Holds a collar and a rod scraper on the front of an air cylinder. Datum: its front face on the rod's axis, which may be bolted flat to a plate.

- At x = 10: the tube, 45 mm square over 5.5 mm lobes, with a 14 mm port rib up to 27 mm from the axis. Paired sensor grooves, 10.2 mm off centre and 19.5 mm out on top, 9.9 and 18.4 mm elsewhere, must take 4 mm round sensors from the front.
- Collar: its 23.9 mm nose reaches forward to x = 5.5 and centres the cover. Its 33.9 mm rim bears on the cover's back at x = 10.
- Scraper: a cup of 26.04 mm, pressed in from x = 4 to 8.5.
- Corners on a 34 mm square: one diagonal (top right and bottom left, seen from the front with the rib up) for M6 x 16 screws (heads 10 x 4 mm, thread 14 mm deep in the tube), the other for M5 socket screws.
- Load: 1000 N forward on the collar.
- Our saw can't hold pieces shorter than half their width.
- 50,000 a year.

The outline continues the tube's, so I slice it from an extrusion in aluminium 6063. A 10 mm slice is too short for the saw, so each slug gives two covers: one is bored and parted off, and the rest makes the other.

Sensors pass through open slots, 4.4 mm wide, in line with the grooves.

Inside, a 27 mm mouth leads the scraper into its 26 mm seat. A shoulder at x = 8.5 stops the cup, and behind it a 24 mm bore centres on the collar's nose.

Two corners are cut back by 5 mm, which sinks the 4 mm M6 heads 1 mm below the face. It also leaves 5 mm of metal under them and 11 mm of screw in the tube. The other two corners have 9 mm counterbores, 7 mm deep, for the M5 heads. The cover is anodised, as the tube is, against wear and corrosion.

CAD program (CadQuery, mm):

```python
"""Front cover."""

import math
import cadquery as cq

SECTION = 45
BOLT_SQUARE = 34
LOBE_R = (SECTION - BOLT_SQUARE) / 2
LOBE_END = 14.7  # from the centre line to where a lobe falls away at 45 degrees
FLAT = 20.5  # from the axis to the side and bottom flats
SHELF = 21.5  # from the axis to the shelves beside the rib
RIB_TOP = SECTION / 2 + 4.5
RIB_W, RIB_FOOT_W = 14, 14.4
CORNER_R, LIP_R = 0.5, 0.25
TOP_GROOVE = (10.2, 19.5)  # off the centre line, out from the axis
SIDE_GROOVE = (9.9, 18.4)
COVER_SLOT_W = 4.4
COVER_BLEND = (1.2, 1.7)  # the cover's rib slopes into its slots: wide, high
BREAK = 0.3  # chamfer on edges that lead a piece in
BOLT_HOLE_D, COUNTERBORE_D, COUNTERBORE_L = 5.5, 9, 7  # for ISO 4762 M5 mounting screws
COVER_L = 10
COVER_MOUTH_D, COVER_MOUTH_L = 27, 2
SCRAPER_SEAT_D = 26
SCRAPER_SEAT_L = 8.5
CUT_BACK_L, CUT_BACK_R, CUT_BACK_FROM_AXIS = 5, 16, 18.2
SCREW_HOLE_D = 6.6
NOSE_D = 24
BOLT = BOLT_SQUARE / 2
OPEN_CORNERS = [(BOLT, BOLT), (-BOLT, -BOLT)]  # (y, z)
SCREW_CORNERS = [(-BOLT, BOLT), (BOLT, -BOLT)]


def half_section(*points):
    """A closed outline through (x, diameter) points, to be revolved about X."""
    return cq.Workplane("XY").polyline([(x, d / 2) for x, d in points]).close()


def extrusion_outline(blend):
    """The outside of the extrusion, seen along the bore: four lobes and the port rib."""
    half = SECTION / 2
    side_end, shelf_end = LOBE_END - (half - FLAT), LOBE_END - (half - SHELF)
    foot = [(RIB_FOOT_W / 2, SHELF + blend[1]), (RIB_FOOT_W / 2 + blend[0], SHELF)]
    right = [(RIB_W / 2, RIB_TOP), *foot, (shelf_end, SHELF), (LOBE_END, half), (half, half), (half, LOBE_END),
             (FLAT, side_end), (FLAT, -side_end), (half, -LOBE_END), (half, -half), (LOBE_END, -half), (side_end, -FLAT)]
    return cq.Workplane("YZ").polyline([*right[::-1], *[(-y, z) for y, z in right]]).close()


def is_lobe(edge):
    """Whether an edge along X is the outer corner of a lobe."""
    c = edge.Center()
    return min(abs(c.y), abs(c.z)) > SECTION / 2 - 0.1


def is_lip(edge):
    """Whether an edge along X is at the mouth of a switch groove."""
    c = edge.Center()
    reach = COVER_SLOT_W / 2 + 0.01
    top = c.z > SHELF - 0.1 and abs(abs(c.y) - TOP_GROOVE[0]) < reach
    bottom = c.z < -FLAT + 0.1 and abs(abs(c.y) - SIDE_GROOVE[0]) < reach
    side = abs(c.y) > FLAT - 0.1 and abs(abs(c.z) - SIDE_GROOVE[0]) < reach
    return top or bottom or side


def cut_back_centres():
    """Centres (y, z) of the arcs that clear the screw heads, on the diagonal."""
    far = (CUT_BACK_FROM_AXIS + CUT_BACK_R) / math.sqrt(2)
    return [(math.copysign(far, y), math.copysign(far, z)) for y, z in SCREW_CORNERS]


cover = (
    extrusion_outline(COVER_BLEND)
    .extrude(COVER_L)
    .edges("|X").filter(lambda e: not is_lobe(e)).fillet(CORNER_R)
    .edges("|X").filter(is_lobe).fillet(LOBE_R)
)

# The eight switch grooves, open to the outside
top_off, top_out = TOP_GROOVE[0], TOP_GROOVE[1] + COVER_SLOT_W / 2
side_off, side_out = SIDE_GROOVE[0], SIDE_GROOVE[1] + COVER_SLOT_W / 2
upright = (
    cq.Workplane("YZ")
    .pushPoints([(top_off, top_out), (-top_off, top_out), (side_off, -side_out), (-side_off, -side_out)])
    .slot2D(2 * COVER_SLOT_W, COVER_SLOT_W, 90)
    .extrude(COVER_L)
)
level = (
    cq.Workplane("YZ")
    .rarray(2 * side_out, 2 * side_off, 2, 2)
    .slot2D(2 * COVER_SLOT_W, COVER_SLOT_W)
    .extrude(COVER_L)
)
cover = cover.cut(upright).cut(level).edges("|X").filter(is_lip).fillet(LIP_R)

# Mouth, scraper seat with its lead-in, and the bore that centres on the collar's nose
lead = (COVER_MOUTH_D - SCRAPER_SEAT_D) / 2
bore = half_section(
    (0, 0), (0, COVER_MOUTH_D), (COVER_MOUTH_L, COVER_MOUTH_D), (COVER_MOUTH_L + lead, SCRAPER_SEAT_D),
    (SCRAPER_SEAT_L, SCRAPER_SEAT_D), (SCRAPER_SEAT_L, NOSE_D), (COVER_L - BREAK, NOSE_D),
    (COVER_L, NOSE_D + 2 * BREAK), (COVER_L, 0),
).revolve(360, (0, 0, 0), (1, 0, 0))
cover = cover.cut(bore)

# Two corners are cut back for the screw heads
cover = cover.cut(cq.Workplane("YZ").pushPoints(cut_back_centres()).circle(CUT_BACK_R).extrude(CUT_BACK_L))
cover = cover.cut(cq.Workplane("YZ").pushPoints(SCREW_CORNERS).circle(SCREW_HOLE_D / 2).extrude(COVER_L))

# The other two take the mounting screws
cover = cover.cut(cq.Workplane("YZ").pushPoints(OPEN_CORNERS).circle(BOLT_HOLE_D / 2).extrude(COVER_L))
cover = cover.cut(cq.Workplane("YZ").pushPoints(OPEN_CORNERS).circle(COUNTERBORE_D / 2).extrude(COUNTERBORE_L))

result = cover
```
